A robot's wheel is held on its axle by this part, at a rate of 120 a year. The datum is the axle's shoulder. From there a 20 mm seat runs 32 mm outward, with a 6 x 6 x 20 mm key centred at 16 mm that stands 2.5 mm proud; an end screw pulls a 28 mm washer against the part's outer end. The rim has a 36 mm bore and five 9 mm holes on a 62 mm circle. Its inner face lies at 17 mm and it is 18 mm thick there. Between the holes are five flush M5 screws that must stay covered while the wheel is on, and the rim leaves room for 98 mm in diameter. A bearing housing ends 2 mm inboard of the datum. The drive peaks at 45 Nm, a bump gives 1,620 N, and the wheel runs in wet and grit.

Torque comes in by the key and leaves by five screws. At 45 Nm the key presses with 4,500 N. Its straight flank is 14 mm long and 2.5 mm high in the hub, so the pressure is about 130 MPa. I choose 7075-T6, which has ample margin on that and keeps its threads through repeated wheel changes. Left bare, though, this alloy pits in the wet, soonest where it touches the steel axle and screws, so the hub is anodised after machining, 10 µm thick, and sealed. Half of the film grows outward, 5 µm on each face, so the bore and the keyway are cut 0.01 mm over size and finish at 20 and 6 mm.

The flange is 80 mm across, which covers the M5 heads. It is 12 mm thick, so the M8 wheel screws get one and a half diameters of thread. A 35.9 mm spigot, 16 mm long, centres the rim and carries the bump, so the screws need only clamp.

The hub is 33 mm long, 1 mm more than the axle's seat, so the end washer bears on the hub and not on the axle. All seats are round about one axis: it is turned from bar, then the keyway is broached right through and the holes are tapped in a jig.

CAD program (build123d, mm):

```python
"""Hub. Anodised 0.01 thick after machining; the sizes are those of the finished part."""

import math
from build123d import *

LEAD_IN = 0.5
TRACK = 614
STUD_CIRCLE, STUDS, SPIGOT_D = 62, 5, 36
RIM_JOINT = 4
RIM_WEB = 5
HUB_X, HUB_END, HUB_BORE, HUB_D, HUB_T = 281, 314, 20, 80, 12
HUB_FACE = TRACK / 2 - RIM_JOINT - RIM_WEB
KEY = (6, 20)
X, Y, Z = Vector(1, 0, 0), Vector(0, 1, 0), Vector(0, 0, 1)
HANGING = (Align.CENTER, Align.CENTER, Align.MAX)


def at(x=0.0, y=0.0, z=0.0, up=Z, right=None):
    """A place whose own z points along up."""
    return Location(Plane((x, y, z), x_dir=right or (Y if abs(Vector(up).X) > 0.9 else X - up * X.dot(up)), z_dir=up))


def polar(r, degrees):
    return r * math.cos(math.radians(degrees)), r * math.sin(math.radians(degrees))


def bolt_circle(d, count, z=0.0, start=0.0, up=Z):
    return [at(*polar(d / 2, start + 360 * i / count), z, up) for i in range(count)]


def turned(*outline, mode=Mode.ADD):
    """Revolves an outline of (radius, height) about z."""
    with BuildSketch(Plane.XZ) as section:
        Polygon(*outline, align=None)
    revolve(section.sketch, Axis.Z, mode=mode)


def drill(d, depth, spots):
    with Locations(*spots):
        Cylinder(d / 2, depth, align=HANGING, mode=Mode.SUBTRACT)


def keyway(width, reach, start, length):
    with Locations((0, 0, start)):
        Box(reach, width, length, align=(Align.MIN, Align.CENTER, Align.MIN), mode=Mode.SUBTRACT)


bore, spigot, c = HUB_BORE / 2, SPIGOT_D / 2 - 0.05, LEAD_IN
face, length = HUB_FACE - HUB_X, HUB_END - HUB_X
with BuildPart() as part:
    turned((bore + c, 0), (18, 0), (18, face - HUB_T), (HUB_D / 2, face - HUB_T), (HUB_D / 2, face), (spigot, face), (spigot, length - 1), (spigot - 1, length),
           (bore + c, length), (bore, length - c), (bore, c))
    keyway(KEY[0], bore + 2.8, 0, length)
    drill(8, HUB_T, bolt_circle(STUD_CIRCLE, STUDS, face))

result = part.part
```
